- Carries torque from a fixed motor to a belt pulley that travels sideways with a carriage, in a small laboratory instrument.
- Turns in two flanged ball bearings, 5 x 11 x 4, seated in plates whose inner faces are 235.3 mm apart. The 0.8 mm flanges lie on those inner faces.
- The travelling pulley slides 190 mm along it and must turn with it at every place. That pulley has its own bearings in the carriage, so its belt doesn't load the shaft.
- A bought pulley, bore 5, is fixed near the left end by a grub screw; its belt pulls with about 20 N.
- Torque 0.061 N m, up to 300 rpm, both ways.
- For a belt change it must draw out sideways through a bearing, with both bearings left in place.
- 1,000 a year; damp laboratory air, no lubrication wanted.

Torque has to pass at any point of a 190 mm stroke, so the driving shape must run the whole length. A keyway would weaken a 5 mm shaft and catch dirt. Two milled flats, 4 mm across, are simple, and the grub screw seats on one as well.

The stock is ground 303 stainless bar, which fits the bearings as bought and resists damp. Twist is small: even a 4 mm round core would turn 61 x 240 / (77,000 x 25) = 0.008 rad.

The shaft is 243.3 mm long and ends 0.8 mm beyond the bearings' outer faces. Nothing on it is thicker than 5 mm. Endwise it is held by an E-clip inside each bearing, in a groove 0.7 mm wide and 3.2 mm across at the root, with some 0.5 mm of end play in all, counting the clips' own play in their grooves. Take off the clips and loosen the pulley's grub screw, and it slides out of the pulley and through either bearing. Chamfered ends help it back in.

The part in FreeCAD (millimetres):

```python
"""Flatted shaft."""

import FreeCAD as App
import Part
from FreeCAD import Vector

SIDES = (-1, 1)
PLATE_OUT = 124
PLATE_T = 6.35
PLATE_IN = PLATE_OUT - PLATE_T
SMALL_GROOVE = (3.2, 0.7)
SHAFT_D = 5
SHAFT_FLAT = 2
SHAFT_BEARING = (5, 11, 4, 12.6)
BEARING_FLANGE_T = 0.8
END_PLAY = 0.3


def block(x0, x1, y0, y1, z0, z1):
    """A box between its faces."""
    corner = Vector(min(x0, x1), min(y0, y1), min(z0, z1))
    return Part.makeBox(abs(x1 - x0), abs(y1 - y0), abs(z1 - z0), corner)


def turned(profile):
    """Revolves a half section of (radius, z) about Z."""
    points = [Vector(0, x, z) for x, z in profile]
    section = Part.Face(Part.makePolygon([*points, points[0]]))
    return section.revolve(Vector(0, 0, 0), Vector(0, 0, 1), 360)


SHAFT_HALF, SHAFT_GROOVE = PLATE_IN + SHAFT_BEARING[2], PLATE_IN - BEARING_FLANGE_T - END_PLAY / 2  # its ends, and its grooves' outer walls

r, root, inner = SHAFT_D / 2, SMALL_GROOVE[0] / 2, SHAFT_GROOVE - SMALL_GROOVE[1]
end = [(r, inner), (root, inner), (root, SHAFT_GROOVE), (r, SHAFT_GROOVE), (r, SHAFT_HALF - 0.4), (r - 0.4, SHAFT_HALF), (0, SHAFT_HALF)]
shaft = turned([*[(x, -z) for x, z in end[::-1]], *end])
for s in SIDES:
    shaft = shaft.cut(block(-r, r, s * SHAFT_FLAT, s * (r + 1), -SHAFT_HALF, SHAFT_HALF))

result = shaft
Part.show(result)
```
